Needed: the faster gear of a pair that drives the tool axis of a robot. It meshes with a 62-tooth wheel of module 1.5 at 72 mm centres, and it sits on a 12 mm shaft against a shim, 16 mm across and 0.5 mm thick, on a bearing's inner ring; measure from the shim's face. The bearing lies in a 28 mm bore whose rim stands at 4 mm. Screw heads round this rim reach 6.2 mm high and 27 mm out from the axis. The wheel's teeth run from 8 to 20 mm. A key 4 mm wide and 18 mm long stands 1.5 mm out of the shaft, which ends at 19.5 mm with an M4 thread for a clamping screw. The gear room is 58 mm across. Torque peaks at 6.5 N m and speed at 4,260 rpm, in grease. Production is 1,500 a year.

The centre distance leaves 2 × 72 / 1.5 − 62 = 34 teeth. They are 54 mm across the tips, 2 mm clear of the room all round.

They would strike the screw heads if they started at the bearing. A hub 8 mm long and 24 mm across lifts them to 1.8 mm above the heads, and it enters the 28 mm bore to press on the inner ring through the shim, which keeps it 0.5 mm off the fixed outer ring.

The teeth are 12 mm wide, like the wheel's. They carry 6.5 / 0.0255 = 255 N, about 40 MPa in bending. Speed and long running call for hard flanks, so the gear is 16MnCr5, hobbed, case-hardened and ground in the bore.

It is 20 mm long, 0.5 mm more than the shaft leaves, so that the end screw clamps the gear and not the shaft. The broached keyway bears 1,080 / (1.5 × 14) = 51 MPa.

CAD program (FreeCAD, mm):

```python
"""Wrist pinion."""

import math
import FreeCAD as App
import Part
from FreeCAD import Vector

EDGE = 0.5
BACKLASH = 0.15

MODULE, COUNT, START, END = 1.5, 34, 8, 20
HUB, BORE = 24, 12
KEY_WIDTH, KEY_HEIGHT, KEY_SUNK = 4, 4, 2.5  # DIN 6885 for 12 mm shafts


def polar(r, angle):
    return Vector(r * math.cos(math.radians(angle)), r * math.sin(math.radians(angle)), 0)


def spun(profile):
    """A solid of revolution from (diameter, z) corners."""
    corner = [Vector(d / 2, 0, z) for d, z in profile]
    face = Part.Face(Part.makePolygon(corner + corner[:1]))
    return face.revolve(Vector(0, 0, 0), Vector(0, 0, 1), 360)


def half_tooth(module, count, r):
    """Half the angle that a 20 degree involute tooth fills at the radius r."""
    pitch, pressure = module * count / 2, math.radians(20)
    roll = math.acos(min(pitch * math.cos(pressure) / r, 1))
    return math.degrees((math.pi - BACKLASH) * module / (4 * pitch) + math.tan(pressure) - pressure - math.tan(roll) + roll)


def tooth_gap(module, count):
    """The gap between two teeth, about +x."""
    pitch = module * count / 2
    root, tip = pitch - 1.25 * module, pitch + 1.1 * module
    foot = max(pitch * math.cos(math.radians(20)), root) + 0.1 * module
    flank = [polar(r, 180 / count - half_tooth(module, count, r)) for r in (root, foot, (foot + tip) / 2, tip)]
    other = [Vector(p.x, -p.y, 0) for p in flank]
    edges = [
        Part.LineSegment(other[1], other[0]).toShape(),
        Part.LineSegment(other[0], flank[0]).toShape(),
        Part.LineSegment(flank[0], flank[1]).toShape(),
        Part.Arc(flank[1], flank[2], flank[3]).toShape(),
        Part.LineSegment(flank[3], other[3]).toShape(),
        Part.Arc(other[3], other[2], other[1]).toShape(),
    ]
    return Part.Face(Part.Wire(edges))


tip_diameter = MODULE * (COUNT + 2)
blank = spun([
    (HUB - 2 * EDGE, 0),
    (HUB, EDGE),
    (HUB, START),
    (tip_diameter - 2 * EDGE, START),
    (tip_diameter, START + EDGE),
    (tip_diameter, END - EDGE),
    (tip_diameter - 2 * EDGE, END),
    (BORE + 2 * EDGE, END),
    (BORE, END - EDGE),
    (BORE, EDGE),
    (BORE + 2 * EDGE, 0),
])

gap = tooth_gap(MODULE, COUNT).extrude(Vector(0, 0, END - START + 2))
gap.translate(Vector(0, 0, START - 1))
gaps = [gap.rotated(Vector(0, 0, 0), Vector(0, 0, 1), (180 + 360 * k) / COUNT) for k in range(COUNT)]

keyway_top = BORE / 2 + KEY_HEIGHT - KEY_SUNK + 0.3
keyway = Part.makeBox(keyway_top, KEY_WIDTH, END, Vector(0, -KEY_WIDTH / 2, 0))

wheel = blank.cut(gaps).cut(keyway)

result = wheel.removeSplitter()
Part.show(result)
```
